Design the folding surface of a hand fan: it carries a printed pattern, moves the air and ties the slats together at an opening of about 150 degrees. All radii are from the pivot axis. It is glued to 22 wooden ribs, 0.85 mm thick and 3.8 mm wide at 89 mm, narrowing to 2 mm at 180 mm, and at its two ends to the flat inner faces of outer boards, 8.9 mm wide at 89 mm and 14.4 mm near their tips at 192 mm. Closed, the gap between ribs is 0.51 mm at 88 mm and grows outward; beside one board it is 1.0 mm. The ribs' shoulders stop it at 87.5 mm, and it must fold inside the boards' width. The yearly need is 20,000, with a new print each season.

Twenty-four slats make 23 pleats of 6.5 degrees. I make each pleat from two panels of 3.5 degrees, with one more to finish on the second board, so 47 in all, and the slack keeps a shallow zigzag that stiffens the open surface. A panel is 11.8 mm wide at the outer edge, inside the 14.4 mm boards.

The gap between ribs sets the cloth. Two layers of 0.12 mm cotton and a back fold with a 0.12 mm inside radius take 0.48 mm of the 0.51; 0.2 mm cotton with the same fold would need 0.64 mm. The front folds wrap round the ribs with corners of 0.3 mm. The first fold, beside the left board, holds no rib, which is why three layers lie there.

The surface runs from 88 to 192.7 mm, and every crease points at the pivot. Unfolded it is a plain ring sector, so it can be printed and stiffened on the roll, cut on a steel-rule die and pleated hot between creased cards.

The model, in FreeCAD:

```python
"""Leaf."""

from math import radians, sqrt, tan
import FreeCAD as App
import Part
from FreeCAD import Vector

STICKS, STICK_T = 22, 1
RIB_T = 0.85
GUARD_T = 2.8
SPLAY, GUARD_SPLAY = 0.25, 0.35  # degrees of a stick's wedge, on its left face, and of a guard's, on its inner face
TAPER_END = 6  # the wedges run out this far above the rivet
LEAF_IN, LEAF_OUT = 88, 192.7
CLOTH_T = 0.12  # stiffened cotton lawn
CREASE_R, WRAP_R = 0.12, 0.3  # inside the back folds, and at the corners of the front folds round the ribs
PANEL = 3.5  # degrees of one panel


def slope(degrees):
    return tan(radians(degrees))


PITCH = STICK_T - TAPER_END * slope(SPLAY)
STICK_SEATS = [(n * PITCH, n * SPLAY) for n in (k - (STICKS - 1) / 2 for k in range(STICKS))]
LAST_X, LAST_LEAN = STICK_SEATS[-1]
RIGHT_X, RIGHT_LEAN = LAST_X + (STICK_T + GUARD_T) / 2 - TAPER_END * slope(GUARD_SPLAY), LAST_LEAN + GUARD_SPLAY
LEFT_X, LEFT_LEAN = -RIGHT_X + STICK_T - PITCH, -RIGHT_LEAN - SPLAY


def pleat_line(height, side):
    """One face of the cloth at a height above the rivet: along a slat, round its rib, and back to a tight fold.

    The face lies at the distance side from the middle of the cloth. Its points run
    line start, line end, middle of an arc, and so on, and end with a line.
    """
    glued = [LEFT_X + height * slope(LEFT_LEAN) + (GUARD_T + CLOTH_T) / 2,
             *[x + height * slope(lean) + STICK_T / 2 - RIB_T - CLOTH_T / 2 for x, lean in STICK_SEATS],
             RIGHT_X + height * slope(RIGHT_LEAN) - (GUARD_T + CLOTH_T) / 2]
    edge, r = height * slope(PANEL / 2), CREASE_R + CLOTH_T / 2
    back = edge - r
    points = []
    for left, right, corner in zip(glued, glued[1:], [CREASE_R, *[WRAP_R] * STICKS]):  # the first fold holds no rib
        free = right - 2 * r
        bend = corner + CLOTH_T / 2
        reach = (bend - side) / sqrt(2)  # from a corner's centre to the middle of its arc, in x and in y
        points += [
            (left + side, back), (left + side, bend - edge), (left + bend - reach, bend - edge - reach),
            (left + bend, side - edge), (free - bend, side - edge), (free - bend + reach, bend - edge - reach),
            (free - side, bend - edge), (free - side, back), (right - r, edge + side),
        ]
    points += [(glued[-1] + side, back), (glued[-1] + side, -back)]
    return [Vector(x, y, height) for x, y in points]


def draw(points):
    """Lines and arcs by turns, from the first point on."""
    edges = [Part.LineSegment(points[0], points[1]).toShape()]
    for last, middle, start, end in zip(points[1::3], points[2::3], points[3::3], points[4::3]):
        edges += [Part.Arc(last, middle, start).toShape(), Part.LineSegment(start, end).toShape()]
    return edges


def section(height):
    """The outline of the pleated cloth at a height above the rivet."""
    inner = pleat_line(height, CLOTH_T / 2)
    outer = pleat_line(height, -CLOTH_T / 2)[::-1]
    return Part.Wire([
        *draw(inner), Part.LineSegment(inner[-1], outer[0]).toShape(),
        *draw(outer), Part.LineSegment(outer[-1], inner[0]).toShape(),
    ])


result = Part.makeLoft([section(height) for height in (LEAF_IN, LEAF_OUT)], True, True)
Part.show(result)
```
